Design the first of three jaws for a small scroll chuck. It must grip bar from 3 to 25 mm, tube bores from 20 to 50 mm and, turned round, flanges up to 50 mm.

Heights run from the scroll's floor, radii from the chuck's axis.

- Slot in the body: 8 wide, with lips from 4 to 6.7 high that leave a 4.5 throat. The body's face is at 9. Below 2.3 only the scroll and the teeth have room.
- Scroll: a rib 1.9 thick and 2 high, pitch 4, curved at radii of 15 to 25. With the jaws closed it crosses this jaw at radii 15.7, 19.7 and 23.7.
- Neighbours: two more jaws at 120 degrees. Their teeth lie a third and two thirds of a pitch further out. Reversed, this jaw runs in the third one's slot.

Up to 1,400 N acts on the jaw. Nothing may swing outside an 80 mm circle. The right way round, each jaw keeps its own slot for life. Build rate: 1,500 a year.

Three 7 mm steps, 4 mm apart in height, make the jaw 21 mm long. On a 25 mm bar its end reaches 33.5 mm from the axis, inside the 40 mm allowed. The rounded risers between the steps grip bores, or flanges once the jaw is reversed.

Both ends taper at 120 degrees to a 2 mm land, so three jaws can close on thin bar. The inner land is ground hollow to a 4 mm radius. Bar above 8 mm therefore rests on its two edges, which can mark soft work.

Five teeth, 1.95 mm thick, fit the 2.1 mm gap in the scroll. Their flanks have an 8 mm radius, tighter than any part of the rib, so they suit it either way round. The first stands 1.17 mm from the end, which gives the reversed jaw the third jaw's spacing.

O1 is milled from flat bar, hardened for wear and ground. The side grooves are 2.72 mm, for 0.02 mm of play on the lips. One dot marks its slot.

The part in build123d (millimetres):

```python
"""Jaw 1. x = 0 at the inner gripping land, not at the chuck's axis; z = 0 at the scroll's floor."""

from math import radians, sqrt, tan
from build123d import *

PLAY, SIDE_PLAY = 0.02, 0.04  # fits that centre the work, and the sides of the jaws
DOT_D, DOT_PITCH = 1.2, 2  # one, two or three dots pair each jaw with its slot
SLOT_W, THROAT_W, LIP_Z, LIP_H = 8, 4.5, 4, 2.7  # slots, and their guide lips above the floor
JAWS, JAW_L, JAW_W, JAW_NECK = 3, 21, SLOT_W - SIDE_PLAY, THROAT_W - 0.4
JAW_LAND, STEP_L, LOW_STEP, STEP_H, JAW_DOTS = 2, 7, 11, 4, 17
JAW_H = LOW_STEP + 2 * STEP_H
JAW_VEE = (JAW_W - JAW_LAND) / 2 / tan(radians(60))
GROOVE_Z, GROOVE_W = LIP_Z + LIP_H / 2, LIP_H + PLAY  # ground to suit the lips of the jaw's own slot
TRUED_R, BACK_TAPER = 4, 0.03  # lands are ground in the assembled chuck under load, so a free jaw's tip leads
TRUED_X = -sqrt(TRUED_R**2 - (JAW_LAND / 2) ** 2)
PITCH = 4
RIB_H = 2
ROOT_GAP = 0.3
TEETH, TOOTH_T, TOOTH_W, TOOTH_R = 5, 1.95, 6, 8  # lens-shaped, so that the jaws reverse
FIRST_TOOTH = (JAW_L - (TEETH - 1 / JAWS) * PITCH) / 2  # turned round, jaw 3 has the teeth of jaw 1
TOOTH_ROOT = RIB_H + ROOT_GAP


def tooth_places(jaw):
    """Each jaw's teeth lie a third of a pitch further out than those of the jaw before."""
    return [FIRST_TOOTH + (k + (jaw - 1) / JAWS) * PITCH for k in range(TEETH)]


def dot_places(number, x, y=0):
    return [Vector(x, y + (k - (number - 1) / 2) * DOT_PITCH) for k in range(number)]


number = 1

w, land = JAW_W / 2, JAW_LAND / 2
with BuildPart() as jaw:
    with BuildSketch(Plane.XY.offset(TOOTH_ROOT)) as outline:  # a gripping land at each end
        Polygon((0, -land), (JAW_VEE, -w), (JAW_L - JAW_VEE, -w), (JAW_L, -land), (JAW_L, land), (JAW_L - JAW_VEE, w),
                (JAW_VEE, w), (0, land), align=None)
    extrude(amount=JAW_H - TOOTH_ROOT)
    for step in (1, 2):  # rounded risers, which grip inside a tube
        with BuildSketch(Plane.XY.offset(JAW_H)):
            Circle(2 * JAW_L)
            Circle(step * STEP_L, mode=Mode.SUBTRACT)
        extrude(amount=-step * STEP_H, mode=Mode.SUBTRACT)
    with BuildSketch(Plane.YZ):  # guide grooves
        with Locations((-w, GROOVE_Z), (w, GROOVE_Z)):
            Rectangle(JAW_W - JAW_NECK, GROOVE_W)
    extrude(amount=JAW_L, mode=Mode.SUBTRACT)
    for x in tooth_places(number):
        with BuildSketch(Plane.XY.offset(ROOT_GAP)):
            with Locations((x, 0)):
                Rectangle(2 * TOOTH_T, TOOTH_W)
            for side in (-1, 1):
                with Locations((x + side * (TOOTH_R - TOOTH_T / 2), 0)):
                    Circle(TOOTH_R, mode=Mode.INTERSECT)
            add(outline.sketch_local, mode=Mode.INTERSECT)
        extrude(amount=RIB_H)
    with Locations((TRUED_X, 0, JAW_H)):  # the hollow of the trued land
        Cone(TRUED_R + BACK_TAPER, TRUED_R, JAW_H, align=(Align.CENTER, Align.CENTER, Align.MAX), mode=Mode.SUBTRACT)
    with Locations((0, 0, LOW_STEP)), Locations(*dot_places(number, JAW_DOTS)):
        Cone(0, DOT_D / 2, DOT_D / 2, align=(Align.CENTER, Align.CENTER, Align.MAX), mode=Mode.SUBTRACT)

result = jaw.part
```
